Powder that spills from a tablet press's turning die table must stay on the stainless deck below and not reach the drive under it, so a fixed barrier has to stand round the deck's 563 mm opening. Taking heights from the top of the deck, which is 1.5 mm sheet, and diameters about the turret's axis, the table's underside is at 35 mm and its edge at 580 mm; a groove in that underside runs from 560 to 569 mm diameter and is 4.5 mm deep. Inside the opening the lower turret, 560 mm across, turns at 30 rpm and rises to 10 mm; nothing may rub, the barrier carries no load, and 60 are needed a year.

A plain ring that reaches into the groove makes a labyrinth without a rubbing seal. It is 38 mm high, so it enters the groove by 3 mm and stops 1.5 mm short of its roof. A ring of 35 mm or less would leave a straight way in under the table.

The bore is 563 mm, like the deck's opening, and clears the turning turret by 1.5 mm. At 1.5 mm thick the ring measures 566 mm outside, which leaves 1.5 mm on both sides in the groove. The table's edge overhangs it by 7 mm, so powder drops onto the deck outside the ring.

It is stainless 304 of the deck's own thickness, which welds well to it. A strip is rolled and its ends are welded, since turning so thin a ring from plate would make nearly all of the metal into chips. It is passivated afterwards.

The model, in OpenSCAD:

```openscad
// Shroud.

$fn = 360;

SHEET = 1.5;
DECK_Z = 1100;
SHROUD_R = 281.5;
SHROUD_TOP = 1138;

// The (radius, z) outline of a turned ring.
module ring_section(bore, outside, z0, z1) {
    translate([bore / 2, z0])
        square([(outside - bore) / 2, z1 - z0]);
}

rotate_extrude()
    ring_section(2 * SHROUD_R, 2 * (SHROUD_R + SHEET), 0, SHROUD_TOP - DECK_Z);
```
